- Locates one end of a coil spring in a carrier's wheel suspension, and keeps the spring off the painted steel that it presses on.
- Spring: 50 mm outside, 5 mm wire, so 40 mm inside. It presses with 390 N at rest and 490 N at full travel.
- An M12 guide bolt runs through the spring's middle. The lower end swings with the arm by up to 3.1°, so the bolt needs at least 3 mm of play all round.
- The seat may raise the spring's end by 4 mm.
- The steel face under it has a hole of up to 18 mm in the middle.
- Always damp, with fertiliser; grit gets in.
- Eight per carrier, 1,200 a year.

The spring's end bears on a ring between 40 and 50 mm, about 700 mm². At 490 N that is 0.7 MPa, so a plastic does it easily. PA6 doesn't rust and doesn't chafe through the paint.

A 52 mm flange, 4 thick, covers the spring's whole end. Inside stands a 39 mm spigot, which leaves 0.5 mm all round. It rises 16 mm above the flange, about three wires high, so the spring can't hop off, and a 2 mm chamfer leads the coils on. The 19 mm bore gives the bolt 3.5 mm of play on every side.

All of it is round, so it is turned from rod in one go. At 1,200 a year a mould could be argued for, but one size for both ends already keeps turning simple.

CAD program (build123d, mm):

```python
"""Spring seat."""

import math
from build123d import *

SPRING_D = 50
SPRING_WIRE = 5
SEAT_T = 4


def sketch(corners, plane=Plane.XY):
    """A face through corners (u, v), or (u, v, radius) where the corner is round."""
    runs = []
    for before, here, after in zip([corners[-1], *corners], corners, [*corners[1:], corners[0]]):
        p = Vector(*here[:2])
        a, b = (Vector(*before[:2]) - p).normalized(), (Vector(*after[:2]) - p).normalized()
        r, half = here[2] if len(here) > 2 else 0, math.radians(a.get_angle(b)) / 2
        runs.append([p + a * (r / math.tan(half)), p + (a + b).normalized() * (r / math.sin(half) - r), p + b * (r / math.tan(half))] if r else [p])
    edges = []
    for run, following in zip(runs, [*runs[1:], runs[0]]):
        if len(run) == 3:
            edges.append(Edge.make_three_point_arc(*run))
        if (following[0] - run[-1]).length > 1e-6:
            edges.append(Edge.make_line(run[-1], following[0]))
    return plane * Face(Wire(edges))


def spin(profile, mode=Mode.ADD):
    """Revolves a profile of (radius, z) about z."""
    revolve(sketch(profile, Plane.XZ), Axis.Z, mode=mode)


SEAT_R = SPRING_D / 2 - SPRING_WIRE - 0.5
SPRING_SEAT = [(26, 0), (26, SEAT_T), (SEAT_R, SEAT_T), (SEAT_R, 18), (SEAT_R - 2, 20), (9.5, 20), (9.5, 0)]
profile = SPRING_SEAT

with BuildPart() as part:
    spin(profile)

result = part.part
```
